The foot of a leg brace swings on a hardened steel axle of 11.96 mm, and this piece lines the hole between them. It is pressed into a steel stirrup 3 mm thick with a 14 mm bore. On each side of the stirrup lies a plastic washer, 0.5 mm thick with a 14.2 mm hole, and beyond the washers are fixed metal faces 4.06 mm apart. The foot moves through about 20 degrees at every stride with up to 220 N on the axle. At the end of the step it stands still against a stop, and then the axle load is up to 4.8 kN. Make 100 a year, for greased running with some sweat.

Two loads matter, and they never come together. The stirrup backs 3 mm of its length. While it slides, that stretch sees 220 / (12 x 3) = 6 MPa. At 4.8 kN it sees 133 MPa, but then it stands still. Phosphor bronze suits both, and it runs well on hardened steel.

The stirrup alone would give 3 mm of length. I let the bushing stand 0.4 mm proud on each side, inside the washers' holes, which makes 3.8 mm and still leaves 0.13 mm to each fixed face. It also centres the washers.

The outside is 14.04 mm for the press fit, with a 0.2 mm chamfer to start it. Pressing closes the bore, so it is reamed to 12.03. Turning and reaming in one chucking keeps inside and outside concentric, which a 1 mm wall needs.

The model, in CadQuery:

```python
"""Stirrup bushing."""

import cadquery as cq

PRESS = 0.04
BUSH_OVER = 0.03  # a bushing is reamed over size by as much as it closes in its seat
NUT_LEAD = 0.2
STIRRUP_THICK = 3
STIRRUP_BORE = 14
ANKLE_AXLE = 12
BUSH_PROUD = 0.4  # the stirrup's bushing reaches into both washers; it slides only under the springs' 220 N, and stands still under the stop's load
outside = STIRRUP_BORE + PRESS
inside = ANKLE_AXLE + BUSH_OVER
long = STIRRUP_THICK + 2 * BUSH_PROUD
lead = NUT_LEAD

result = (
    cq.Workplane("XY")
    .circle(outside / 2)
    .extrude(long)
    .faces(">Z")
    .edges()
    .chamfer(lead)
    .cut(cq.Workplane("XY").circle(inside / 2).extrude(long))
)
```
